- Gripper finger that holds round steel blanks, 50 mm across.
- Datum: the pivot of a bought swinging jaw, 22 mm from the tool's axis, with its lever along x.
- The jaw's flat face lies 3 mm from the pivot's middle on the side toward the work. It is 20 mm wide, ends at x = 26 mm, and has M3 threads at x = 15 and 22 mm.
- On the blank, the lever points 47° forward of square to the tool's axis. The seat for a glued rubber pad, 20 x 18 mm, must then have its middle 33 mm from the tool's axis and 62 mm ahead of the pivot, leaning 29° inward.
- Grip: 200 N, acting 57 mm ahead of the pivot.
- Coolant and chips.
- 400 a year.

A single curved strip joins the jaw's face to the pad's seat. It lies flat on the jaw from x = 10 to 26 mm, bends through 72° at 24 mm inside radius, and ends in a straight tip of 22 mm for the pad. That angle gives the 29° lean when the jaw stands at 47°.

The grip presses the strip onto the jaw, so it bends most at the jaw's end, about 35 mm behind the contact. In 3 x 18 mm strip that is 200 x 35 / 27 = 260 MPa. Annealed 304 yields at around 210 MPa and would stay bent; spring-hard 301 springs back, and coolant doesn't rust it.

The strip is laser-cut with two 3.4 mm holes, rolled to its radius and deburred. At 18 mm wide it stays 1 mm inside the jaw on each side.

CAD program (CadQuery, mm):

```python
"""Finger."""

import math
import cadquery as cq

CLEARANCE = {2: 2.4, 2.5: 2.9, 3: 3.4, 4: 4.5, 5: 5.5, 6: 6.6, 8: 9, 10: 11, 12: 13.5, 16: 17.5}
JAW_W = 20
JAW_SCREW_X = (15, 22)
FINGER_T, FINGER_R, FINGER_BEND, FINGER_TIP, FINGER_Z = 3, 24, 72, 22, 3
BEND_X = 26


def on_bend(radius, angle):
    """The point of the bend at a radius, an angle on from its start."""
    a = math.radians(angle)
    return (BEND_X + radius * math.sin(a), FINGER_Z + FINGER_T + FINGER_R - radius * math.cos(a))


outer = FINGER_R + FINGER_T
finger = (
    cq.Workplane("XZ")
    .moveTo(10, FINGER_Z)
    .lineTo(BEND_X, FINGER_Z)
    .threePointArc(on_bend(outer, FINGER_BEND / 2), on_bend(outer, FINGER_BEND))
    .polarLine(FINGER_TIP, FINGER_BEND)
    .polarLine(FINGER_T, FINGER_BEND + 90)
    .polarLine(FINGER_TIP, FINGER_BEND + 180)
    .threePointArc(on_bend(FINGER_R, FINGER_BEND / 2), on_bend(FINGER_R, 0))
    .lineTo(10, FINGER_Z + FINGER_T)
    .close()
    .extrude(JAW_W / 2 - 1, both=True)
)
finger = (
    finger.copyWorkplane(cq.Workplane("XY", origin=(0, 0, FINGER_Z + FINGER_T)))
    .pushPoints([(x, 0) for x in JAW_SCREW_X])
    .hole(CLEARANCE[3], FINGER_T)
)

result = finger
```
